- Links a small servo to a control surface on a model aircraft, pushing and pulling.
- Datum: centre of the hole in the servo arm; y aft, x sideways away from the aircraft's middle.
- Servo arm: 1.5 mm thick, hole 1.25 mm, axis along x. It swings ±23° on an 11.5 mm radius.
- Horn connector: cross-bore 1.3 mm along y, centred 77.2 mm aft and 7.6 mm toward the middle, at the same height. A set screw clamps whatever passes through. The length must be adjustable by a few millimetres.
- Force: 2.4 N in fast flight, 13 N if the servo stalls.
- Free play at the arm must stay near 0.05 mm.
- Out in the open air above the wing, with dew and grass.
- 100 a year.

The arm's hole sets the wire at 1.2 mm, which leaves 0.05 mm of play. Stainless steel 304 stands dew without plating. The bends set the rod up to 3 mm off the line of force: 13 N x 3 mm / 0.17 mm³ = 230 MPa at stall when it pulls. When it pushes, the rod bows further: it buckles at π² x 193,000 MPa x 0.102 mm⁴ / (77.6 mm)² = 32 N, so the stress grows to 230 MPa / (1 - 13/32) = 390 MPa. Soft 304 yields at about 210 MPa and would stay bent, so the wire is hard-drawn to spring temper, which yields above 1,000 MPa. Such wire springs back, so each bend is made a little past its angle. The stall is still to be tested.

At the arm a Z-bend holds the rod without any extra part. Its cross leg has 2 mm of straight wire for the 1.5 mm arm, between bends of 1.8 mm radius, and a 3.5 mm toe keeps it from slipping out. The bend doesn't pass freely through a plain hole in the arm: in 1.5 mm of thickness it needs 2.4 - √(1.2² - 0.75²) = 1.46 mm, and the hole has 1.25 mm. Forcing it through would spoil the close fit. So the servo arm's designer is asked to have both mouths of the hole countersunk at 90°, 0.45 mm deep, before the rod is hooked in. In the 0.6 mm left between them the bend needs 2.4 - √(1.2² - 0.3²) = 1.24 mm, so it passes, and the play stays at 0.05 mm.

The two holes are 7.6 mm out of line, so the long leg slants by 6° for 46 mm. A slight kink of 5 mm radius then turns it parallel to y, square into the connector's bore. The last 36 mm is straight and runs about 7 mm past the connector's centre, which leaves wire to slide for trimming.

All bends lie in one plane, so the rod can be turned over for the other side.

The model, in CadQuery:

```python
"""Pushrod. Flat, about the middle of the Z-bend's cross leg; the long leg runs to +y and slants to -x."""

import math
import cadquery as cq

ROOT_X = 91
END_PLAY = 0.2
HINGE_LUG = 2
HINGE_COLLAR = (3.6, 0.3)
HORN_T = 2
HORN_X = ROOT_X + HINGE_LUG + HINGE_COLLAR[1] + END_PLAY
SERVO_Y = 188
SERVO_UP = 6.8
SERVO_COLLAR_H = 4
SPLINE_H = 3
ARM_T = 1.5
ARM_TOP = SERVO_UP + SERVO_COLLAR_H + SPLINE_H + 1.2
ARM_X = ROOT_X + ARM_TOP - ARM_T / 2
# Stainless steel 304 wire, hard-drawn to spring temper. The bend passes through the arm's hole once both its mouths are countersunk.
ROD_D, ROD_BEND, ROD_KINK_R, ROD_TOE, ROD_CROSS, ROD_SLANT, ROD_END = 1.2, 1.8, 5, 3.5, 2, 6, 272
CONNECTOR_BORE_AT = 2
CONNECTOR_PLAY = 0.15
CONNECTOR_X = HORN_X + HORN_T + CONNECTOR_PLAY
ROD_SLANT_L = ((ARM_X - ROD_CROSS / 2 - CONNECTOR_X - CONNECTOR_BORE_AT - ROD_BEND * math.cos(math.radians(ROD_SLANT))
                - ROD_KINK_R * (1 - math.cos(math.radians(ROD_SLANT)))) / math.sin(math.radians(ROD_SLANT)))
ROD_TAIL_L = (ROD_END - SERVO_Y - ROD_BEND * (1 - math.sin(math.radians(ROD_SLANT)))
              - ROD_SLANT_L * math.cos(math.radians(ROD_SLANT)) - ROD_KINK_R * math.sin(math.radians(ROD_SLANT)))

toe_x = ROD_CROSS / 2 + ROD_BEND
slant_cos, slant_sin = math.cos(math.radians(ROD_SLANT)), math.sin(math.radians(ROD_SLANT))
path = (
    cq.Workplane("XY")
    .moveTo(toe_x, -ROD_BEND - ROD_TOE)
    .line(0, ROD_TOE)
    .tangentArcPoint((-ROD_BEND, ROD_BEND))
    .line(-ROD_CROSS, 0)
    .tangentArcPoint((-ROD_BEND * slant_cos, ROD_BEND * (1 - slant_sin)))
    .line(-ROD_SLANT_L * slant_sin, ROD_SLANT_L * slant_cos)
    .tangentArcPoint((-ROD_KINK_R * (1 - slant_cos), ROD_KINK_R * slant_sin))
    .line(0, ROD_TAIL_L)
)
pushrod = (
    cq.Workplane("ZX", origin=(toe_x, -ROD_BEND - ROD_TOE, 0))
    .circle(ROD_D / 2)
    .sweep(path)
)

result = pushrod
```
